A shaking tray floats above a housing with coils, springs and circuit boards. This part closes one long side of the housing and holds the chute that catches parts leaving the tray.

Requirements, with x from the feeder's front end, y from its centre line and z from the bench:
- It fixes to the bed's side at y = −130.9, by M4 threads at x = 108.5 and 396.5, z = 78.
- End blocks fill x = 0 to 78 and 427 to 505, up to z = 87.
- End plates lie against it at x = 23.6 and 481.4, with M3 screws at y = −122, z = 101 and 151.
- The chute rests on it at z = 167, with M3 screws at x = 107.5, 252.5 and 397.5, y = −124.
- A board inside reaches y = −110; the chute hangs outside at y = −135.
- The tossed tray comes down to z = 170.5.
- Load: 15 N of sliding parts.
- 200 a year, indoors, wiped clean.

One folded sheet can close the side and offer a face to each neighbour. I take 304 stainless, 1.52 mm thick, laser-cut, folded and passivated, because it is wiped clean and rubbed by parts.

The ends fold inward by 18 mm to meet the end plates, and the top folds inward by 15 mm to carry the chute. Both stay outside the board at y = −110. The corners between these folds are left open, so each flange can be bent on its own.

Between the end blocks the sheet runs on down to z = 68. This skirt overlaps the bed and takes its two M4 screws. At the blocks it stops at z = 87.3, just above them.

A 1.52 mm sheet holds too little M3 thread, so seven holes of 4.2 mm take clinch nuts: two in each end flange and three under the chute. The nuts must be of the hardened stainless kind made for stainless sheet, as ordinary ones are too soft to clinch into 304. The end plates can then be removed from outside. The tray reaches out to y = −130, over the chute's screws, so it must come off before the chute does.

The part in CadQuery (millimetres):

```python
"""Feeder wall."""

import cadquery as cq

BOTH = (-1, 1)
G16 = 1.52
CLEAR = {3: 3.4, 4: 4.5, 5: 5.5, 6: 6.6, 8: 9, 10: 11}
CLINCH_NUTS = {3: (4.2, 6.3, 1.5), 4: (5.4, 7.9, 2), 5: (6.4, 8.7, 2)}  # shank, body, height
FEEDER_LENGTH = 505
FEEDER_TOP = 167
BED_TOP = 87
FEEDER_X = FEEDER_LENGTH / 2
BLOCK_LENGTH = 78
HOUSING_X, HOUSING_HALF, SKIRT_SCREWS = 23.6, 132.4, [(FEEDER_X + k * 144, 78) for k in BOTH]
HOUSING_SCREWS = [(k * 122, z) for k in BOTH for z in (101, 151)]
CHUTE_SCREWS = [(FEEDER_X + k * 145, 124) for k in (-1, 0, 1)]


def block(xs, ys, zs):
    """A box between two x, two y and two z."""
    size = [b - a for a, b in (xs, ys, zs)]
    return cq.Workplane("XY", origin=(xs[0], ys[0], zs[0])).box(*size, centered=False)


WALL_NUTS = [p for p in HOUSING_SCREWS if p[0] < 0]
CHUTE_NUTS = [(x, -y) for x, y in CHUTE_SCREWS]


def wall_blank():
    """The wall on the feeder's -y side."""
    y, x0, x1, low = -HOUSING_HALF, HOUSING_X, FEEDER_LENGTH - HOUSING_X, BED_TOP + 0.3
    span = (BLOCK_LENGTH + 1, FEEDER_LENGTH - BLOCK_LENGTH - 1)

    # Web with a flange at each end
    zs = (low, FEEDER_TOP - 2 * G16 - 0.2)
    inside = block((x0 + G16, x1 - G16), (y + G16, y + 18), zs).edges("|Z and <Y").fillet(G16)
    ends = block((x0, x1), (y, y + 18), zs).edges("|Z and <Y").fillet(2 * G16).cut(inside)

    # Web with a flange along the top
    inside = block(span, (y + G16, y + 15), (low, FEEDER_TOP - G16)).edges("|X and <Y and >Z").fillet(G16)
    top = block(span, (y, y + 15), (low, FEEDER_TOP)).edges("|X and <Y and >Z").fillet(2 * G16).cut(inside)

    skirt = block(span, (y, y + G16), (68, low))

    skirt_holes = (
        cq.Workplane("XZ", origin=(0, y, 0))
        .pushPoints(SKIRT_SCREWS)
        .circle(CLEAR[4] / 2)
        .extrude(-G16)
    )
    nut_holes = (
        cq.Workplane("YZ", origin=(x0, 0, 0))
        .pushPoints(WALL_NUTS)
        .circle(CLINCH_NUTS[3][0] / 2)
        .extrude(x1 - x0)
    )
    return ends.union(top).union(skirt).cut(skirt_holes).cut(nut_holes)


def make_feeder_wall():
    chute_holes = (
        cq.Workplane("XY", origin=(0, 0, FEEDER_TOP - G16))
        .pushPoints(CHUTE_NUTS)
        .circle(CLINCH_NUTS[3][0] / 2)
        .extrude(G16)
    )
    return wall_blank().cut(chute_holes)


result = make_feeder_wall()
```
